In the end cap of a linear axis, an oiled felt and its small spring lie in a housing that is open to the back. Something has to keep them in while the cap is handled and fitted. Distances run outward from the rail's middle, at the height of the guide shaft.
- Housing: 15.4 mm high over its walls. The cap's inner wall ends at 33.5 mm and the spring's seat is at 52 mm.
- The housing's edge lies 1.1 mm below the cap's back. That back bolts flat on the carriage, which is solid from 38 to 41 mm and hollow from 41 to 69 mm.
- A boss at 56 mm takes one 2.9 mm tapping screw.
- The spring pushes along the housing with about 1.4 N; little force acts on this piece.
- Oil, carton dust, 1,200 a year.

Hardly any load and 1.1 mm of room: a flat plate does it. I use 1 mm stainless 304, which needs no coating in oil and dust, laser-cut so that there is no tool to pay for.

The plate runs from 33.7 to 60 mm, which covers felt, spring and screw boss, and it is as high as the housing, 15.4 mm. One 3.2 mm hole at 56 mm takes the screw, whose head stands in the carriage's hollow. That leaves the other end 22 mm from the screw, but once the cap is on, the solid strip of the carriage lies 0.1 mm behind it and it can't lift. The straight inner edge is 0.2 mm from the cap's wall, so the plate can't swing far round its single screw. Corners are rounded by 1 mm for the fitter's fingers.

The model, in FreeCAD:

```python
"""Wiper cover. Screwed to the cap, it shuts felt and spring in."""

import FreeCAD as App
import Part
from FreeCAD import Vector

RAIL = 60
PLAY = 0.2  # of pieces that lie in a pocket
CAP_WALL = 2.5
CAP_GAP = 1
COVER_T = 1
COVER_END = 60
COVER_H = 15.4
COVER_SCREW_Y = 56
COVER_HOLE = 3.2

inner = RAIL / 2 + CAP_GAP + CAP_WALL + PLAY

cover = Part.makeBox(COVER_END - inner, COVER_H, COVER_T, Vector(inner, -COVER_H / 2, 0))
corners = [e for e in cover.Edges if e.BoundBox.ZLength > COVER_T / 2]
cover = cover.makeFillet(1, corners)
cover = cover.cut(Part.makeCylinder(COVER_HOLE / 2, COVER_T + 2, Vector(COVER_SCREW_Y, 0, -1)))

result = cover
Part.show(result)
```
